Under the nose of a spray drone hangs a diaphragm pump, and it needs a cover that also carries it. Datum is the belly above the pump's centre. The pump is 123 mm long, 88 mm across its elbows, 51 mm tall and 390 g. It stands on a 3 mm pad with M4 threads in its foot at 45 mm ahead and 10 mm behind, 18 mm to each side. A 12 mm hose leaves rearward. An 8 mm hose leaves forward and loops back over the pump, needing about 40 mm of height, to the front of a flow meter 64 mm long, 64 mm wide and 24 mm deep, whose middle hangs 73 mm behind the datum. The pump's lead leaves through a 14 mm grommet. The belly has bosses for 3.5 mm screws 52 mm ahead and 57 mm behind, 63 mm to each side. Expect 3 g landings and daily hosing. 2,000 a year.

At 3 g the pump weighs only 11.5 N, so a thin box hung from the belly carries it: PA6-GF30, 1.8 mm thick, moulded in one piece. It is 138 x 112 mm and 102 mm deep, which leaves 46 mm above the pump for the looping hose. The walls draw by 1 degree.

The rear is open from the belly down to 82 mm and is 86 to 92 mm wide. The 12 mm hose leaves there, and the flow meter's front reaches 28 mm in, where it takes the 8 mm hose. A sill 20 mm high remains below and stiffens the floor's end.

Four 4.5 mm holes in the floor let the pump be screwed on from below, and a 14 mm hole takes the grommet. Wash water will get in at the rear, so two 5 mm drains lie in the floor near the sill. Four ears, 3 mm thick, meet the belly's bosses outside the walls, where a screwdriver reaches them.

The model, in CadQuery:

```python
"""Pump housing."""

import math
import cadquery as cq


def tan(degrees):
    return math.tan(math.radians(degrees))


def both(*points):
    """Each point on the left and on the right."""
    return [(x, side * y) for x, y in points for side in (-1, 1)]


HOUSING_L = 138
HOUSING_W = 112
HOUSING_H = 102
HOUSING_T = 1.8
HOUSING_TABS = both((-52, 63), (57, 63))
HOUSING_HOLE = (-36, -40)
PUMP_FEET = both((-45, 18), (10, 18))
HOUSING_DRAINS, DRAIN_D = both((50, 36)), 5  # wash water and leaks run out of the housing's floor
PUMP_GROMMET_D = 14


def outline(inset=0.0):
    """The housing's rounded outline, moved inward by inset."""
    return cq.Sketch().rect(HOUSING_L - 2 * inset, HOUSING_W - 2 * inset).vertices().fillet(9 - inset)


def housing_room(wall=HOUSING_T):
    h = HOUSING_H - wall
    return (
        cq.Workplane("XY")
        .placeSketch(outline(wall), outline(wall + h * tan(1)).moved(cq.Location(cq.Vector(0, 0, -h))))
        .loft(ruled=True)
        .faces("<Z")
        .edges()
        .fillet(6 - wall)
    )


def housing_opening():  # the 12 mm hose leaves through the open rear, and the flow meter reaches in
    profile = (
        cq.Sketch()
        .polygon([(-46.5, 9), (-43, -82), (43, -82), (46.5, 9), (-46.5, 9)])
        .vertices("<Y")
        .fillet(6)
    )
    return cq.Workplane("YZ", origin=(HOUSING_L / 2 - 8, 0, 0)).placeSketch(profile).extrude(13)


tabs = (
    cq.Workplane("XY")
    .pushPoints([(x, y - math.copysign(2, y)) for x, y in HOUSING_TABS])
    .rect(16, 17)
    .extrude(-3)
    .edges("|Z")
    .fillet(5)
)
tab_holes = cq.Workplane("XY").pushPoints(HOUSING_TABS).circle(3.9 / 2).extrude(-3)

floor_holes = (
    cq.Workplane("XY", origin=(0, 0, -HOUSING_H))
    .pushPoints([HOUSING_HOLE])
    .circle(PUMP_GROMMET_D / 2)
    .pushPoints(PUMP_FEET)
    .circle(4.5 / 2)
    .pushPoints(HOUSING_DRAINS)
    .circle(DRAIN_D / 2)
    .extrude(HOUSING_T)
)

result = (
    housing_room(0)
    .union(tabs)
    .cut(housing_room())
    .cut(housing_opening())
    .cut(tab_holes)
    .cut(floor_holes)
)
```
